Design the plate that lets a solar tracker be turned to true north after its pedestal is bolted down. It is set once, by ±15°, then clamped.

Datum: the vertical axis, x to the north. It lies on a flat aluminium flange, 254 mm across, with a 10 mm pin 7 mm proud on the axis and M8 threads at 111 mm radius, at 0°, 120° and 240°. Clamp washers are 30 mm across.

Two upright aluminium cheeks, 10 mm thick, stand on it, centred at y = ±36 and reaching from x = -113 to 38. Each has M5 threads, 15 deep, in its foot at x = -98, -37 and 24. Each also has 5 mm dowel holes, 10 deep, at x = -68 and -6.

The heading must not slip while the clamps are tightened. Tilting moment 100 N m; outdoors; 25 a year.

Three arc slots, 8.5 mm wide and ±15° long, let the plate turn under its M8 clamps; the 30 mm washers bridge them easily. The pin's hole is 10.04 mm, a slip fit, and blind, so the upper face stays closed over it.

To keep the heading I add an M6 thread 82 mm out. A screw through it bears on the flange below and holds the plate by friction while the clamps go down. It pushes the plate upward, so the clamps are nipped first, to give it something to push against. Once all three are half tight they hold the heading themselves; the screw is then backed off, so that the plate seats flat as they are tightened fully.

The cheeks are screwed from underneath. Counterbores 5.5 mm deep sink the M5 heads clear of the flange and leave 6.5 mm of plate under them. Only one cheek gets press-fit dowels. The other can settle to the width of whatever stands between the two.

The plate is 12 mm 6061-T6: a laser-cut blank, milled from below, its through holes finished in a jig. No tooling beyond that jig is worth buying for 25 a year.

The part in CadQuery (millimetres):

```python
"""Azimuth plate."""

import math
import cadquery as cq

AZIMUTH_TRIM = 15
CLEAR = {2: 2.4, 3: 3.4, 4: 4.5, 5: 5.5, 6: 6.6, 8: 9.0}
COUNTERBORE = {4: (7.5, 4.5), 5: (9.5, 5.5)}
PLAY = 0.04
DOWEL_D = 5
PRESS = 0.02
DISC_T = 12
TOP_D, TRIM_R, SLOT_W, CENTRE_PIN = 254, 111, 8.5, 10
LOCK_R, LOCK_ANGLE = 82, -60
PIVOT_X = -75
CHEEK_T = 10
CHEEK_SCREWS, CHEEK_DOWELS = (-23, 38, 99), (7, 69)  # in x, from PIVOT_X
BLOCK_W = 62


def polar(r, angle):
    return r * math.cos(math.radians(angle)), r * math.sin(math.radians(angle))


def drilled(d, depth):
    """A blind hole, up from the origin, that ends in the drill's point."""
    return (
        cq.Workplane("XZ")
        .polyline([(0, 0), (d / 2, 0), (d / 2, depth), (0, depth + 0.3 * d)])
        .close()
        .revolve(360, (0, 0), (0, 1))
    )


def arc_slot(r, start, end, width):
    """Outline of a round-ended slot along an arc about the origin."""
    inner, outer, middle = r - width / 2, r + width / 2, (start + end) / 2
    return (
        cq.Workplane("XY")
        .moveTo(*polar(inner, start))
        .threePointArc(polar(inner, middle), polar(inner, end))
        .tangentArcPoint(polar(outer, end), relative=False)
        .threePointArc(polar(outer, middle), polar(outer, start))
        .tangentArcPoint(polar(inner, start), relative=False)
        .close()
    )


CHEEK_Y = (-(BLOCK_W + CHEEK_T) / 2, (BLOCK_W + CHEEK_T) / 2)
CHEEK_FEET = [(PIVOT_X + x, y) for y in CHEEK_Y for x in CHEEK_SCREWS]
CHEEK_PINS = [(PIVOT_X + x, CHEEK_Y[0]) for x in CHEEK_DOWELS]  # the other cheek takes its place from what stands between the two, and is screwed down last

plate = cq.Workplane("XY").circle(TOP_D / 2).extrude(DISC_T)
for k in range(3):
    plate = plate.cut(arc_slot(TRIM_R, 120 * k - AZIMUTH_TRIM, 120 * k + AZIMUTH_TRIM, SLOT_W).extrude(DISC_T))

counterbore_d, counterbore_depth = COUNTERBORE[5]
plate = (
    plate.cut(drilled(CENTRE_PIN + PLAY, 7.5))
    .pushPoints(CHEEK_FEET).circle(CLEAR[5] / 2).cutBlind(DISC_T)
    .pushPoints(CHEEK_FEET).circle(counterbore_d / 2).cutBlind(counterbore_depth)
    .pushPoints(CHEEK_PINS).circle((DOWEL_D - PRESS) / 2).cutBlind(DISC_T)
    .pushPoints([polar(LOCK_R, LOCK_ANGLE)]).circle(6 / 2).cutBlind(DISC_T)  # for a set screw that bears on the top flange
)

result = plate
```
